All the thrust of our actuator's ball screw, 18 kN at most and either way, leaves the screw through this hub. It also hands the screw's torque, up to 13 N m, to a wrap spring.

Take the cross pin's axis as datum; the parts on both sides are alike.

- Screw: 12 mm journal, cross-drilled for a hardened 5 x 32 mm dowel. The hub slides on from the end, then the dowel goes in and must stay in.
- Needle thrust bearings, 17 x 30 x 4 mm, one against each side of the hub, to be centred by it.
- Brake hubs: 36 mm drums that begin 4.8 mm from the datum. The bearings lie in their recesses, whose floors are 8.6 mm from it.
- Spring: flat wire, 0.8 mm wide, closed round all three drums. Nothing may touch it but the drums.

It runs in grease. 30,000 a year.

Spring, bearings and dowel all work on this one piece, so it needs hard, true surfaces: 16MnCr5, turned and cross-drilled, case hardened, then ground on drum, faces, noses and bore.

The drum is 36 mm, like its neighbours', and 9.2 mm long. That leaves gaps of 0.2 mm, which the 0.8 mm wire can't enter, and 2.1 mm of steel between the dowel's hole and each bearing face. The dowel bears on about 10 mm at each side of the journal: 18,000 / (2 x 10 x 5) = 180 MPa, low for this steel.

The hole is honed to 4.98 mm, so it grips the 5 mm dowel. With 32 mm of dowel in a 36 mm drum, both ends lie 2 mm below the surface, away from the spring.

A nose of 16.96 mm on each side centres its bearing. It is 3.5 mm long and so stops 0.5 mm short of the recess floor; the thrust must go through the needles, not the nose. The 12.02 mm bore slides on the journal.

CAD program (OpenSCAD, mm):

```openscad
// Thrust hub. It slides on the journal until the cross pin enters; its two noses centre the needle bearings.
// z = 0 is one face of the drum; the cross pin's axis, the brief's datum, lies along x at z = DRUM_L / 2 = 4.6.

$fn = 96;

DRUM_D = 36;
DRUM_L = 9.2;
HUB_BORE = 12.02;
HUB_NOSE = 3.5;
NEEDLE_BORE = 17;
HUB_NOSE_D = NEEDLE_BORE - 0.04;
HUB_PIN_HOLE = 4.98;

eps = 0.01;

module hub() {
    translate([0, 0, DRUM_L / 2])
        difference() {
            union() {
                cylinder(d = DRUM_D, h = DRUM_L, center = true);
                cylinder(d = HUB_NOSE_D, h = DRUM_L + 2 * HUB_NOSE, center = true);
            }
            rotate([0, 90, 0])
                cylinder(d = HUB_PIN_HOLE, h = DRUM_D + 2, center = true);
            cylinder(d = HUB_BORE, h = DRUM_L + 2 * HUB_NOSE + 2 * eps, center = true);
        }
}

hub();
```
